Finished parts and media slide out of a vibrating bowl through this tube, which also acts as the nut of a threaded bush in the bowl's wall. The datum is the flat plastic face round the bush, square to an axis that points 46° down. The bush is of stainless steel, passes through an 82.3 mm hole in the plastic, has an M82 x 1.5 thread, a 76.2 mm bore, and ends 14 mm outside the datum. The tube must tighten against that end, not on the plastic, which creeps and should bear no more than 1.2 MPa from the 0.8 kN of a seal behind it. A closing plug slides in from outside; its 79.6 mm disc has to stop 17 mm from the datum, and its bolt and wing nut reach to 73 mm. Nothing may snag parts on their way out. It is wet and gritty. 500 a year.

Three-inch schedule 80 pipe in stainless steel is 88.9 mm outside and thick enough to leave everything inside to the lathe, so no tool is needed.

The first 11 mm is threaded, followed by a 3 mm relief. Then comes a collar 3 mm thick, from 14 to 17 mm, with the bush's own 76.2 mm bore. Its inner side is drawn onto the bush's end, metal to metal, with 40 N m, or about 2.4 kN, and stays tight however the plastic creeps. Medium thread locker, on primer, must go on the thread: it keeps the vibration from unscrewing the tube, and the two stainless threads from galling. Its outer side stops the plug's disc. Beyond it the bore opens to 80.4 mm, so parts meet no step on the way out and the disc has 0.4 mm of room a side.

The end on the plastic is about 750 mm² in area, which gives 1.1 MPa at 0.8 kN. A length of 72 mm shields the plug's bolt and nearly all of its wings. Edges are chamfered and the outside polished.

The part in OpenSCAD (millimetres):

```openscad
// Chute. It is the throat's nut. A strap wrench draws its collar onto the throat's end with 40 N m, metal to metal, so it stays tight however the bowl creeps.

$fn = 192;

// 3 in pipe
CHUTE_D = 88.9;
CHUTE_L = 72;
CHUTE_BORE = 80.4;
CHUTE_CHAMFER = 0.5;
CHUTE_LEAD = 1.5;

THROAT_D = 82;
THROAT_BORE = 76.2;
THROAT_OUT = 14;

// a collar in the chute, which is tightened on the throat's end
CHUTE_STOP_T = 3;
CHUTE_RELIEF_D = 82.5;
CHUTE_RELIEF_W = 3;

CHUTE_THREAD_L = THROAT_OUT - CHUTE_RELIEF_W;
PLUG_STOP = THROAT_OUT + CHUTE_STOP_T;

r = CHUTE_D / 2;
bore = CHUTE_BORE / 2;
major = THROAT_D / 2;
edge = CHUTE_CHAMFER;
collar = THROAT_BORE / 2;
relief = CHUTE_RELIEF_D / 2;

// A section revolved about z.
module turned(corners) {
    rotate_extrude()
        polygon(corners);
}

turned([
    [major, 0],
    [r - edge, 0],
    [r, edge],
    [r, CHUTE_L - edge],
    [r - edge, CHUTE_L],
    [bore + CHUTE_LEAD, CHUTE_L],
    [bore, CHUTE_L - CHUTE_LEAD],
    [bore, PLUG_STOP],
    [collar + edge, PLUG_STOP],
    [collar, PLUG_STOP - CHUTE_LEAD],
    [collar, THROAT_OUT],
    [relief, THROAT_OUT],
    [relief, CHUTE_THREAD_L],
    [major, CHUTE_THREAD_L]
]);
```
